On a toy quadcopter each arm is a square carbon tube, 5 × 5 with 0.5 walls, lying in a fork of the central frame. Your part holds it there from below. Take the arm's axis as height 0 and measure x outward from the craft's centre, mm.

The fork runs from x 43 to 64, and its lower face is at −1.4, so the tube stands 1.1 proud of it. It has bosses at x 45.5 and 61.5, 4.7 each side of the axis, with pilots 5.5 deep for 1.7 mm screws. The tube has a 1.9 hole in its lower wall at x 48, and motor leads run inside it.

In a landing the foot pushes up with 8.75 N, 160 beyond the fork's end. The arm must neither rock, slide out nor turn. 200,000 a year.

That landing load is 1,400 N mm at the fork's mouth. The arm pivots there, and its inner end presses down on the clamp with roughly 1,400 / 21 = 67 N. So the clamp uses the fork's whole 21 mm, and the floor under the tube is 2.4 thick.

It is a shallow ABS channel, 5.1 wide, with a row of screw bosses at each end. When it first touches the tube, a gap of 0.15 remains to the fork. The screws close that gap to grip the arm, and then the faces meet, so a heavy hand can't bend the floor further.

Friction alone might let the arm creep out in a crash. A peg, 1.8 across and 0.9 high, stands in the tube's hole. It goes through the 0.5 wall and only 0.4 beyond, clear of the leads. The peg is tapered to find the hole. Everything draws straight out of a simple two-part mould.

The model, in OpenSCAD:

```openscad
/* Arm clamp. Four screws draw it on the arm across a narrow gap, which closes before they can overbend its floor. The arm's axis lies at z = 37 here. */

$fn = 96;
eps = 0.01;

DRAFT = 0.6;  // on moulded walls, bosses and bores
LEAD_IN = 0.3;
ROOT_R = 0.4;  // in the inside corners of mouldings
WALL = 1.2;  // nominal, beside the channel
ROTOR_XY = 138;
ROTOR_R = ROTOR_XY * sqrt(2);
SMALL_CLEAR = 1.9;
SMALL_BOSS_D = 3.6;
ARM = 5;
ARM_L = 125;
ARM_Z = 37;
ARM_END = 28.2;  // from the rotor shaft to the arm's end
ARM_HOLE_AT = 6;  // lock hole from each end
ARM_FIT = 0.05;  // play a side
ARM_ROOT = ROTOR_R - ARM_END - ARM_L;
ARM_LOW = ARM_Z - ARM / 2;
FORK_FROM = 43;
FORK_TO = 64;
FORK_Z = 35.6;
CLAMP_GAP = 0.15;
CLAMP_FLOOR = 2.4;
CLAMP_ROWS = [FORK_FROM + 2.5, FORK_TO - 2.5];
CLAMP_PITCH = 9.4;
CLAMP_SCREWS = [for (x = CLAMP_ROWS, side = [-1, 1]) [x, side * CLAMP_PITCH / 2]];
CLAMP_Z = ARM_LOW - CLAMP_FLOOR;
PEG = [1.8, 0.9];  // diameter, height
PEG_AT = ARM_ROOT + ARM_HOLE_AT;

half = ARM / 2 + ARM_FIT;
top = FORK_Z - CLAMP_GAP;

// How far a wall at that angle leans over that height.
function lean(height, angle = DRAFT) = abs(height) * tan(angle);

// A boss or a cored hole, d across at z0, that narrows toward z1.
module post(d, z0, z1, draft = DRAFT) {
    r0 = d / 2;
    r1 = r0 - lean(z1 - z0, draft);
    translate([0, 0, min(z0, z1)])
        cylinder(h = abs(z1 - z0), r1 = z0 < z1 ? r0 : r1, r2 = z0 < z1 ? r1 : r0);
}

// A rib of those sizes at z0, that narrows toward z1.
module block(x0, x1, y0, y1, z0, z1, draft = DRAFT) {
    size = [x1 - x0, y1 - y0];
    inset = 2 * lean(z1 - z0, draft);
    translate([(x0 + x1) / 2, (y0 + y1) / 2, z0])
        linear_extrude(height = z1 - z0, scale = [1 - inset / size[0], 1 - inset / size[1]])
            square(size, center = true);
}

// The bosses at each end of the clamp.
module screw_rows(width, z0, z1) {
    for (x = CLAMP_ROWS)
        hull()
            for (side = [-1, 1])
                translate([x, side * CLAMP_PITCH / 2, 0])
                    post(width, z0, z1);
}

// The arm's channel in section, with rounded roots and a lead-in at its mouth.
module channel() {
    hull() {
        for (side = [-1, 1])
            translate([side * (half - ROOT_R), ARM_LOW + ROOT_R])
                circle(ROOT_R);
        translate([-half, top - LEAD_IN])
            square([2 * half, LEAD_IN + eps]);
    }
    polygon([
        [half + LEAD_IN + eps, top + eps],
        [-half - LEAD_IN - eps, top + eps],
        [-half, top - LEAD_IN],
        [half, top - LEAD_IN]
    ]);
}

module clamp() {
    difference() {
        union() {
            block(FORK_FROM, FORK_TO, -half - WALL - 0.1, half + WALL + 0.1, CLAMP_Z, top);
            screw_rows(SMALL_BOSS_D + 0.4, CLAMP_Z, top);
        }
        for (at = CLAMP_SCREWS)
            translate(at)
                post(SMALL_CLEAR + 0.08 + 2 * lean(eps), top + eps, CLAMP_Z - eps);
        translate([FORK_FROM - 1, 0, 0])
            rotate([90, 0, 90])
                linear_extrude(height = FORK_TO - FORK_FROM + 2)
                    channel();
    }
    // A peg stands in the arm's lock hole
    translate([PEG_AT, 0, 0])
        post(PEG[0] + 2 * lean(eps, 10), ARM_LOW - eps, ARM_LOW + PEG[1], 10);
}

clamp();
```
